Here is a small part with two jobs. First, it is the pivot between a blade's tail and a handle of a pair of snips. The handle is a channel 11.6 mm wide outside, with 1.5 mm cheeks and 6.2 mm holes. The tail's eye between them is 8.2 mm wide with a 6.1 mm hole. The pivot carries up to 1.7 kN.

Second, a thumb latch hooks onto it to keep the snips shut. The latch is a 1.5 mm plate, lying from 2.55 to 4.05 mm above the handle's upper cheek. Its notch is 9.5 mm long with 4 mm corner radii, and pulls sideways with about 20 N. The latch must not ride up and off.

Below the lower cheek come a 1.6 mm washer and a self-locking M6 nut, 7 mm high. The joint must be adjustable with a No. 2 cross driver, in the field. Yearly need: 50,000.

The latch runs well above the cheek, so the screw needs a raised seat for it. I put an 8 mm collar under the head, which fits the notch's 4 mm corners. The collar is 4.85 mm long and stands on the cheek. That leaves 0.8 mm between latch and head, and the 9.5 mm head overhangs the collar enough to keep the latch from riding off.

Under the collar, a plain 6 mm shank runs 11.6 mm through both cheeks and the eye. With 1.7 kN shared by two cheeks, bending at the middle is 850 N × 3 mm / 21 mm³ = 120 MPa. The M6 thread begins outside the lower cheek, so it never wears the hole.

Collar and head step outward in one direction, so the screw can be cold headed from 23MnB4 wire. The thread is rolled, then the screw is hardened and nickel plated.

The model, in CadQuery:

```python
"""Catch screw, head up. z = 0 is the underside of the head, 4.85 mm above the handle's upper cheek; sizes named _Z count from the handle's middle."""

import cadquery as cq

PIN_D = 6
SHEET = 1.5
INNER_W, SIDE_PLAY = 8.6, 0.2  # inside of this handle's channel, and its play on each side in the other handle's wider channel
OUTER_W = INNER_W + 2 * (SHEET + SIDE_PLAY)
INNER_Z, OUTER_Z = INNER_W / 2 + SHEET, OUTER_W / 2 + SHEET
WAVE_GAP = 0.85
LATCH_Z = OUTER_Z + WAVE_GAP
HEAD_D, HEAD_H, HEAD_RIM = 9.5, 3, 1
CROSS_L, CROSS_W, CROSS_DEPTH, CROSS_CONE = 5, 1.1, 2, 3.4  # No. 2 cross recess, with upright wings
THREAD_L, TIP = 10, 0.6  # the thread begins outside the far cheek, and has a chamfered tip
CATCH_D, CATCH_GAP = 8, 0.8  # collar of the catch screw, which the latch hooks, and the room between latch and head
CATCH_Z = LATCH_Z + SHEET + CATCH_GAP
CATCH_L = CATCH_Z - INNER_Z
CATCH_SHANK = CATCH_Z + INNER_Z

rise = HEAD_H - HEAD_RIM
dome_r = (HEAD_D ** 2 / 4 + rise ** 2) / (2 * rise)
dome_mid = (HEAD_D / 4, HEAD_H - dome_r + (dome_r ** 2 - (HEAD_D / 4) ** 2) ** 0.5)
end = -(CATCH_SHANK + THREAD_L)

screw = (
    cq.Workplane("XZ")
    .moveTo(0, HEAD_H)
    .threePointArc(dome_mid, (HEAD_D / 2, HEAD_RIM))
    .lineTo(HEAD_D / 2, 0)
    .lineTo(CATCH_D / 2, 0)
    .lineTo(CATCH_D / 2, -CATCH_L)
    .lineTo(PIN_D / 2, -CATCH_L)
    .lineTo(PIN_D / 2, end + TIP)
    .lineTo(PIN_D / 2 - TIP, end)
    .lineTo(0, end)
    .close()
    .revolve(360, (0, 0, 0), (0, 1, 0))
)

top = cq.Workplane("XY", origin=(0, 0, HEAD_H))
cross = (
    top.rect(CROSS_L, CROSS_W)
    .extrude(-CROSS_DEPTH)
    .union(top.rect(CROSS_W, CROSS_L).extrude(-CROSS_DEPTH))
)
cone = cq.Workplane(
    obj=cq.Solid.makeCone(
        CROSS_W / 3, CROSS_CONE / 2, CROSS_DEPTH, pnt=cq.Vector(0, 0, HEAD_H - CROSS_DEPTH)
    )
)

result = screw.cut(cross).cut(cone)
```
